An air receiver of about 4 kg hangs upright beside a round steel column of 215.9 mm diameter and 4 mm wall, and this part gives each of its two feet a flat seat there. Each foot is 64 mm wide, 36 mm high and 4 mm thick, with two 9 mm holes for M8 bolts, 20 mm to either side of the column's centre line; the bolts can be reached only from outside, and the receiver must come off for inspection. It works indoors, and 120 are needed a year.

A round column offers a flat foot only a line of contact, and its thin wall is a poor place for threads. A flat bar laid across the column and welded on solves both.

The bar is 70 × 38 mm, so it frames the foot by 3 mm at each end and 1 mm above and below. The load is only about 20 N per bar, so thread length sets the thickness. With 9.53 mm plate, an M8 × 12 bolt through the 4 mm foot has 8 mm of thread, one full diameter, and its tip stays inside the bar.

Both holes are tapped right through before the bar is welded on, so the tap runs out freely. The blank is laser-cut from mild steel, then drilled and tapped in a jig.

The part in build123d (millimetres):

```python
"""Receiver bar."""

from build123d import *

T10 = 9.53
MOUNT_W, MOUNT_T = 38, T10
TANK_BOLT_AT = (20, 171)
TANK_BAR_L = 70
RECEIVER_BAR_HOLES = [(s * TANK_BOLT_AT[0], 0) for s in (1, -1)]
length = TANK_BAR_L
width = MOUNT_W
t = MOUNT_T
holes = RECEIVER_BAR_HOLES
hole_d = 8
r = 3

with BuildPart() as plate:
    with BuildSketch():
        RectangleRounded(length, width, r) if r else Rectangle(length, width)
    extrude(amount=t)
    if holes:
        with Locations(*holes):
            Hole(hole_d / 2)

result = plate.part
```
